We need the beam of a drone's folding arm, 20 a year. Measure from its root end. A socket with a 16.3 mm bore is glued over the first 30 mm. A spring clip with a 16 mm seat grips it between 32 and 48 mm when the arm is open, and another between 40 and 56 mm when it is folded. The motor pod clamps it from 215 mm to its outer end at 253 mm, also in a 16 mm bore. Two 2.5 mm pegs in the pod, above and below, enter the beam at 235 mm to keep the motor upright. The motor's axis is at 287 mm: 15 N upward, and up to 0.41 N m about the vertical. Two 2.4 mm power wires at 22 V and a 1.6 mm signal lead run inside. Keep it light; it flies in dry, dusty places.

The wires want a hollow beam that insulates, and the clips want it round and 16 mm across. I saw it from phenolic laminate tube, 253 mm long with a 1 mm wall. The 14 mm bore passes all three wires easily.

The worst section is at the socket's mouth: 15 N x 257 mm = 3.9 N m, over 166 mm³, is 23 MPa. The laminate bears roughly 100 MPa. It is soft, though. At a modulus of 7 GPa the motor rises up to 9 mm at full thrust. A 2 mm wall would be 1.65 times as stiff but 1.9 times as heavy, so I keep 1 mm and accept the movement.

One 2.7 mm hole is drilled right through at 235 mm for both pegs. It stands only 52 mm from the motor, where bending is a fifth of the worst.

The model, in OpenSCAD:

```openscad
// Folding tube, drawn along z from its root end at z = 0; +y is up on the drone.

$fn = 96;

TUBE_D = 16;
TUBE_WALL = 1;
M25_CLEAR = 2.7;
MOTOR_R = 340;
PIVOT_R = 46;
SOCKET_STOP = 7;
POD_STOP = -34;
PEG_BACK = 18;
FOLD_TUBE_L = MOTOR_R + POD_STOP - PIVOT_R - SOCKET_STOP;
eps = 0.01;

module tube(d, length, cross_holes) {
    difference() {
        cylinder(d = d, h = length);
        translate([0, 0, -eps])
            cylinder(r = d / 2 - TUBE_WALL, h = length + 2 * eps);
        for (z = cross_holes)
            translate([0, 0, z])
                rotate([-90, 0, 0])
                    cylinder(d = M25_CLEAR, h = d + 2, center = true);
    }
}

tube(TUBE_D, FOLD_TUBE_L, [FOLD_TUBE_L - PEG_BACK]);
```
